Close the electronics bay in the underside of a pump that may stand on a bench. The underside is z = 0, with the origin on the pump's axis.

The bay is 126 mm wide and runs from the front face at y −72 to y 62. A recess 2 mm deep surrounds it, 152 mm wide, from y −50 to 66, with corners of 12 mm radius. Four M3 threads for countersunk screws, heads 6.7 mm across, are at x ±69, y −38 and 50. Nothing may stand below z 0.

A soft pad, 64 × 24 × 4 mm, pressed to 3.4 mm between the drive board and your part, brings it the heat of the power transistors. It must come off for repairs without disturbing the vacuum. Room air, 1,500 a year.

The part closes a hole, takes heat from the pad and passes it to the body around it. A flat plate of 2 mm 5052-H32 does all that and is as thick as the recess is deep. It is laser cut, with no bends.

The outline follows bay and recess together, 0.4 mm smaller all round. The wide part is 151.2 mm across, and a tongue 125.2 mm wide runs forward to y −71.6, so it closes the bay up to the front without standing proud.

The screw holes are 4 mm with 90° countersinks 6.8 mm across. The heads end flush, and the pump stands flat. The countersinks also centre the plate, so the holes themselves can be loose. They are 1.4 mm deep, which leaves 0.6 mm of straight hole.

The model, in CadQuery:

```python
"""Bottom cover."""

import cadquery as cq

FLAT_Y = 72
BAY_W = 126
BAY_CORNER = 12
FLOOR_T, FLOOR_W, FLOOR_L, FLOOR_Y = 2, 152, 116, 8  # rebate for the bottom cover
FLOOR_HOLES, FLOOR_HOLE_D, FLOOR_SINK = [(x, y) for x in (-69, 69) for y in (-38, 50)], 4, 6.8
GAP = 0.4  # clearance all round

plate = (
    cq.Workplane("XY")
    .center(0, FLOOR_Y)
    .rect(FLOOR_W - 2 * GAP, FLOOR_L - 2 * GAP)
    .extrude(FLOOR_T)
    .edges("|Z")
    .fillet(BAY_CORNER - GAP)
)

# tongue into the bay, ending at the flat
tongue_l = FLOOR_Y + FLAT_Y - GAP
tongue = (
    cq.Workplane("XY")
    .center(0, FLOOR_Y - tongue_l / 2)
    .rect(BAY_W - 2 * GAP, tongue_l)
    .extrude(FLOOR_T)
)

cover = plate.union(tongue)

# inner corners between tongue and plate
cover = (
    cover.edges("|Z")
    .filter(lambda e: abs(e.Center().x) < BAY_W / 2 and e.Center().y > 1 - FLAT_Y)
    .fillet(GAP)
)

# screw holes, countersunk from below (local y points to -y)
result = (
    cover.faces("<Z")
    .workplane(origin=(0, 0, 0))
    .pushPoints([(x, -y) for x, y in FLOOR_HOLES])
    .cskHole(FLOOR_HOLE_D, FLOOR_SINK, 90)
)
```
